Design the underside of a drone's motor pod. It houses the speed controller, sheds its heat and grips the arm tube together with the pod above.

Origin: rotor axis at the arm's centre line; x outward, z up. The pod meets you at z = 0, a disc of 39 mm radius with a 37 mm wide neck back to x -100. The 30 mm tube ends at x -52. From there back, the pod's neck and ears stop at z 0.5, which leaves a gap for the screws to close on the tube. Four M3 screws go up into the pod at (±20, ±27). Four more come down through its ears at x -94.5 and -84.5, y ±21.5, and need threads in your part.

The controller is 50 x 38 x 11 mm and gives off about 20 W. Cooling air must enter here and rise past it; rain must run out. A spray rod's bracket screws to a level face at z -21.5, with M3 at (±5.5, -5). A lamp's 2.5 mm lead leaves at the tip. The rotor lifts with 93 N. 900 a year.

Heat and grip both ask for metal, so I mill the tray from 6061 and anodise it black.

The controller lies on a 3 mm floor with fins directly beneath. These are 4 mm high and 2 mm thick, with 3 mm gaps that one cutter makes in a pass. A pad of 12 mm radius in the middle stays uncut, to give the rod's screws solid metal. Three 9 mm holes, 30 mm from the axis, open between the fins just beyond the controller. Air comes in there and water drains out.

The neck is half a bore of 30.05 mm that holds 48 mm of tube. The rotor pulls 76 mm beyond the middle of that grip, so the joint sees 93 x 0.076 = 7.1 N m. Ears 9 mm thick hold the four M3 threads that close it. The pod screws' heads are sunk from below, clear of the fins. A notch in the rim lets the lamp's lead out.

The model, in CadQuery:

```python
"""Pod tray."""

import math
import cadquery as cq

TUBE_D = 30
SEAT_PLAY = 0.05
SEAT_D = TUBE_D + SEAT_PLAY
CLEAR = {3: 3.4, 4: 4.5, 5: 5.5, 8: 9}  # ISO 273 medium
POD_R, POD_TOP, POD_WALL, POD_ROOF = 39, 13, 2, 3.5
NECK_END = -100
NECK_SEAT = -52
NECK_W = 37
POD_EAR_W = 50
POD_EAR_L = 21
TRAY_EAR_T = 9
NECK_SCREWS = [(x, y) for x in (-94.5, -84.5) for y in (-21.5, 21.5)]
POD_SCREWS = [(x, y) for x in (-20, 20) for y in (-27, 27)]
POD_BOSS_R = 5
POD_SCREW_SEAT = -14
CHANNEL_W = 22
TRAY_H, TRAY_FLOOR, FIN_H, FIN_PITCH, FIN_GAP, ROD_PAD_R = 17.5, 3, 4, 5, 3, 12
AIR_HOLE, AIR_AT, AIR_ANGLES = 9, 30, (0, 90, 270)  # cooling air comes in between the fins, and rain runs out
BRACKET_SCREWS = [(-5.5, -5), (5.5, -5)]


def polar(radius, angle):
    return radius * math.cos(math.radians(angle)), radius * math.sin(math.radians(angle))


def block(x, length, width, depth):
    """A block that starts at x and hangs down from the top plane."""
    return cq.Workplane("XY").center(x + length / 2, 0).rect(length, width).extrude(-depth)


def holes(points, diameter, depth, top=0):
    """Holes that sink from a height."""
    return cq.Workplane("XY", origin=(0, 0, top)).pushPoints(points).circle(diameter / 2).extrude(-depth)


def pod_plan(depth, ears=False):
    """The outline of pod and tray: the disc under the motor and the neck round the tube."""
    plan = cq.Workplane("XY").circle(POD_R).extrude(-depth).union(block(NECK_END, -NECK_END, NECK_W, depth))
    if ears:
        plan = plan.union(block(NECK_END, POD_EAR_L, POD_EAR_W, depth).edges("|Z").fillet(3))
    return (
        plan.edges("|Z")
        .filter(lambda e: abs(abs(e.Center().y) - NECK_W / 2) < 0.01 and NECK_END + 1 < e.Center().x < 0)
        .fillet(3.2)
    )


def pod_room():
    """The room for the speed controller, and the way for its wires."""
    radius, depth = POD_R - POD_WALL, TRAY_H - TRAY_FLOOR
    room = cq.Workplane("XY").circle(radius).extrude(-depth)
    for x, y in POD_SCREWS:
        outward = cq.Plane(origin=(x, y, 0), xDir=(x, y, 0), normal=(0, 0, 1))
        room = room.cut(cq.Workplane(outward).circle(POD_BOSS_R).extrude(-depth))
    room = (
        room.edges("|Z")
        .filter(lambda e: abs(e.Center().y) > 1 and abs(math.hypot(e.Center().x, e.Center().y) - radius) < 0.01)
        .fillet(3.2)
    )
    return room.union(block(NECK_SEAT - 8, -NECK_SEAT, CHANNEL_W, POD_TOP - POD_ROOF))


FINS = [FIN_PITCH * i for i in range(-19, 8)]


def fin_gaps():
    """Each gap between the fins as (x, from y, to y); those in the middle stop short of the rod's pad."""
    reach, pad = POD_R + FIN_GAP, ROD_PAD_R + FIN_GAP / 2
    return [(x, a, b) for x in FINS for a, b in ([(-reach, reach)] if abs(x) > pad else [(way * reach, way * math.sqrt(pad**2 - x**2)) for way in (-1, 1)])]


def tray_body():
    return (
        pod_plan(TRAY_EAR_T, ears=True)
        .union(pod_plan(TRAY_H + FIN_H))
        .cut(pod_room())
        .cut(block(POD_R - 2 * POD_WALL, 4 * POD_WALL, 7, 5))  # for the lamp's lead
    )


gaps = cq.Workplane("XY", origin=(0, 0, -TRAY_H))
for x, a, b in fin_gaps():
    gaps = gaps.pushPoints([(x, (a + b) / 2)]).slot2D(abs(b - a) + FIN_GAP, FIN_GAP, 90)

tray = (
    tray_body()
    .cut(gaps.extrude(-FIN_H))
    .cut(cq.Workplane("YZ", origin=(NECK_END, 0, 0)).circle(SEAT_D / 2).extrude(NECK_SEAT - NECK_END))
    .cut(holes(NECK_SCREWS, 3, TRAY_EAR_T))
    .cut(holes(POD_SCREWS, CLEAR[3], TRAY_H))
    .cut(holes(POD_SCREWS, 6, TRAY_H, top=POD_SCREW_SEAT))
    .cut(holes(BRACKET_SCREWS, 3, TRAY_H + FIN_H))
    .cut(holes([polar(AIR_AT, a) for a in AIR_ANGLES], AIR_HOLE, TRAY_H + FIN_H))
)

result = tray
```
